People change the AA cell of this clock by hand, through its back. Design the door. Depths are forward from the inner face of the 1.5 back wall; heights are down from the clock's axis.

- Opening: 55.4 x 30.4, R8.2, centre 16 down.
- From its lower side a notch, 16.4 wide, runs to 36 down. Beyond it lies a sunk floor, from 1.5 to 3 deep, open to a thumb from behind.
- Four stops, 5 wide and 18 to each side, reach 1.5 into the opening above and below, 0.2 deep.
- Above the opening the wall's inside is free for 3.
- Below the movement there is free room from 28 to 39 down, 15 deep, but for the sunk floor.
- A sponge strip, 30 x 5.5 x 6, sits between door and movement and pushes back with about 6 N.

No tool, no small loose parts, flush outside, gold to match. 20,000 a year.

Opening by hand with no small loose parts points to a moulded spring. The door is one piece of ABS, finished in gold: a plate 55 x 30 x 1.5 with 0.2 of play.

A tongue 30 wide laps the wall above by 1.4 and acts as the hinge. Below, a V-shaped latch 16 wide reaches 10.6 deep into the free room. Two legs, 1.1 thick, give it enough length to bend; I estimate 1.0 to 1.5% of strain at the fold, to be tested. Two barbs, 0.7 deep, catch under the sunk floor, and their sloped faces let the door snap shut.

Between the barbs a lip, 8 wide and 1 long, stands over the thumb's room, with 1.5 below it for a nail. Once the latch is freed, the sponge lifts the door.

The V and the barbs' faces are open along the draw, so the mould needs no slide.

The part in FreeCAD (millimetres):

```python
"""Cell door. x runs down from the clock's axis, and z forward from the inner face of the back wall.

Flush with the back wall. A tongue holds its upper edge, and a V-shaped latch the lower: its round heel swings in clear of the sunk floor.
"""

import math
import FreeCAD as App
import Part
from FreeCAD import Vector

WALL = 1.5
THIN_WALL = 1.2
DRAFT = 1
PLAY = 0.2
SLOPE = math.tan(math.radians(DRAFT))
BEZEL_D = 90
DOOR_L, DOOR_W, DOOR_R, DOOR_X, TONGUE_W, TONGUE_L = 55, 30, 8, 1, 30, 1.6
LATCH_W, LATCH_T, LATCH_L, LATCH_BEND, LATCH_X = 16, 1.1, 9.5, 0.6, 36  # it catches at LATCH_X, under the floor of the scoop
BARB_W, BARB_DEEP, BARB_L, BARB_Y, LIP_W, LIP_L, SCOOP_DEEP = 3, 0.7, 5.5, 6, 8, 1, 3


def rounded_wire(corners, bend):
    """A closed wire through the corners, with the topmost ones rounded to the radius bend."""
    top = max(corner.z for corner in corners)
    paths = []
    for i, corner in enumerate(corners):
        if bend and corner.z == top:
            back = (corners[i - 1] - corner).normalize()
            ahead = (corners[(i + 1) % len(corners)] - corner).normalize()
            angle = back.getAngle(ahead) / 2
            reach = bend / math.tan(angle)
            middle = corner + (back + ahead).normalize() * (bend / math.sin(angle) - bend)
            paths.append((corner + back * reach, middle, corner + ahead * reach))
        else:
            paths.append((corner,))
    edges = []
    for before, path in zip(paths[-1:] + paths[:-1], paths):
        edges.append(Part.LineSegment(before[-1], path[0]).toShape())
        if len(path) == 3:
            edges.append(Part.Arc(*path).toShape())
    return Part.Wire(edges)


def drafted_bar(profile, width, root, tip, bend=0, grow=0):
    """A list of (x, z), as wide as given at z = root, and narrowing toward z = tip; its top may be rounded, and the whole grown."""
    half = width / 2 - SLOPE * abs(tip - root)
    outline = Part.Face(rounded_wire([Vector(x, -width, z) for x, z in profile], bend))
    if grow:
        outline = outline.makeOffset2D(grow)
    section = [(-width / 2, root), (width / 2, root), (half, tip), (-half, tip), (-width / 2, root)]
    taper = Part.Face(Part.makePolygon([Vector(0, y, z) for y, z in section])).extrude(Vector(BEZEL_D, 0, 0))
    return outline.extrude(Vector(0, 2 * width, 0)).common(taper)


def latch_slot(grow=0):
    """The V between the two legs of the door's latch; grown by their thickness, it is their outside."""
    root, tab, bend = DOOR_X + DOOR_W, LATCH_X - PLAY - LATCH_T, DOOR_X + DOOR_W + SLOPE * LATCH_L
    profile = [(root, 0), (tab, 0), (tab, SCOOP_DEEP), (bend + 2 * LATCH_BEND, LATCH_L), (bend, LATCH_L)]
    return drafted_bar(profile, LATCH_W, 0, LATCH_L + 2 * LATCH_T, LATCH_BEND, grow)


tab, tip = LATCH_X - PLAY, LATCH_X + BARB_DEEP
barb = [(tab - LATCH_T / 2, SCOOP_DEEP), (tip, SCOOP_DEEP), (tip, SCOOP_DEEP + 0.3), (tab - 2.5 * LATCH_T, SCOOP_DEEP + BARB_L)]
barb_bar = drafted_bar(barb, BARB_W, SCOOP_DEEP, SCOOP_DEEP + BARB_L)
latch = (
    latch_slot(LATCH_T)
    .fuse(barb_bar.translated(Vector(0, -BARB_Y, 0)))
    .fuse(barb_bar.translated(Vector(0, BARB_Y, 0)))
    .cut(latch_slot())
)

plate = Part.makeBox(DOOR_W, DOOR_L, WALL, Vector(DOOR_X, -DOOR_L / 2, -WALL))
upright = [edge for edge in plate.Edges if abs(edge.tangentAt(edge.FirstParameter).z) > 0.99]
plate = plate.makeFillet(DOOR_R, upright)

# thumb tab, and between the barbs a lip to lift it by
thumb_tab = Part.makeBox(LATCH_T, LATCH_W, WALL, Vector(tab - LATCH_T, -LATCH_W / 2, -WALL))
lip = Part.makeBox(LATCH_T + LIP_L, LIP_W, WALL, Vector(tab - LATCH_T, -LIP_W / 2, -WALL))

tongue = Part.makeBox(TONGUE_L + THIN_WALL, TONGUE_W, THIN_WALL, Vector(DOOR_X - TONGUE_L, -TONGUE_W / 2, 0))

result = latch.fuse(plate).fuse(thumb_tab).fuse(lip).fuse(tongue).removeSplitter()
Part.show(result)
```
